A toy car's 433.92 MHz receiver needs an aerial that stays on the car. Datum: its solder hole, 1.6 across, at the top of a 1.6 mm board near the rear; X right, Y forward, Z up.

- Radio card on edge: left face at X -0.5, Y 2.75 to 46.25, 14 high.
- Lamps: centres at X -7, Y 25 and 30.2.
- Slide switch: X -8.45 to -1.55, Y 45 to 58, 12 high.
- Further left: socketed chips, up to 9 high, as far as Y 47, then a lower address switch as far as Y 57.
- Car's deck: top at Z -7.6, underside at Z -10.6, front edge at Y 82.
- Post under the deck at X -24, Y 79, 5 across flats; its screw head above reaches Z -5.5.
- The wire must keep its shape when a child handles the car, and must not short on anything it touches. 3,000 a year.

A quarter wave at 433.92 MHz is 300,000 / 433.92 / 4 = 173 mm. The deck's edge is only 82 mm ahead, so the aerial goes out to the right and follows the edge round the nose.

The aerial is a flexible stranded lead of 0.5 mm², 0.9 mm across its copper core and 1.5 mm over its PVC, which insulates it. The bared core solders directly into the hole. All bends have a radius of 4 mm.

A stiff copper wire of 1.4 mm could stand by itself, but wouldn't keep its shape when a child handles the car. Only the solder joint would hold it, and soft copper, which yields at about 70 N/mm², takes π × 1.4³ / 32 × 70 = 19 N mm. At the nose, some 80 mm away, a sideways push of 19 / 80 = 0.24 N bends it for good, and a child's fingers easily give 10 N.

The lead rises 5 mm just behind the radio card, crosses the board's right edge at X 7 and comes down on the deck. There it passes outside the wiring slot, which spans X 11.5 to 25.5 and Y 2 to 32, and goes round the nose 8 to 14 mm inside the deck's edge, behind the screw head. So it keeps away from the lamps, the switch and the chips, and the deck's edge takes the knocks.

A 2.5 mm cable tie holds it down at each of five places, at most 43 mm apart: X 18, Y -5; X 30, Y -2; X 30, Y 40; X 1, Y 72; and X -40, Y 72. Each tie needs two 3 mm holes in the deck, 6 mm apart, one on either side of the lead. These ten holes are asked of the deck's designer. The first tie, close to the board, keeps a pull on the rest of the lead off the solder joint.

Between the ties the lead is drawn snug. Its core yields at 0.5 × 70 = 35 N, so a child's 10 N midway between two ties moves it about 10 × 43 / (4 × 35) = 3 mm aside. This stretches it by 2 × 3² / 43 = 0.4 mm, or 1%, and copper springs back from less than 0.1%. So it may stay up to 3 mm aside there, but the ties keep it on its course, clear of the slot, the screw head and the deck's edge.

The lead is 173 mm long, including what goes through the board. The reach it gives is to be tested, as it lies on the deck and passes the board's front corner about 6 mm away.

The model, in build123d, shows the lead as it lies on the deck, without its ties:

```python
"""Receiver aerial. Z = 0 is the top of the board."""

from build123d import *

RX_AERIAL_D, RX_AERIAL_CORE, AERIAL_BEND = 1.5, 0.9, 4  # a flexible lead: over its PVC, and its stranded copper
PIN_BELOW = 3
RX_AERIAL_PATH = [(0, 0, 0.5), (0, 0, 5), (8, 0, 5), (14, -6, -6.85)]  # over the board's edge, down to the deck
RX_AERIAL_PATH += [(30, -2, -6.85), (30, 40, -6.85), (1, 72, -6.85), (-44, 72, -6.85)]  # tied down round the nose, it makes up a quarter wave of 173

with BuildPart() as aerial:
    with BuildLine():
        FilletPolyline(*RX_AERIAL_PATH, radius=AERIAL_BEND)
    with BuildSketch(Plane.XY.offset(RX_AERIAL_PATH[0][2])):
        Circle(RX_AERIAL_D / 2)
    sweep()
    with Locations(RX_AERIAL_PATH[0]):  # bared, through the board
        Cylinder(RX_AERIAL_CORE / 2, RX_AERIAL_PATH[0][2] + PIN_BELOW, align=(Align.CENTER, Align.CENTER, Align.MAX))

result = aerial.part
```
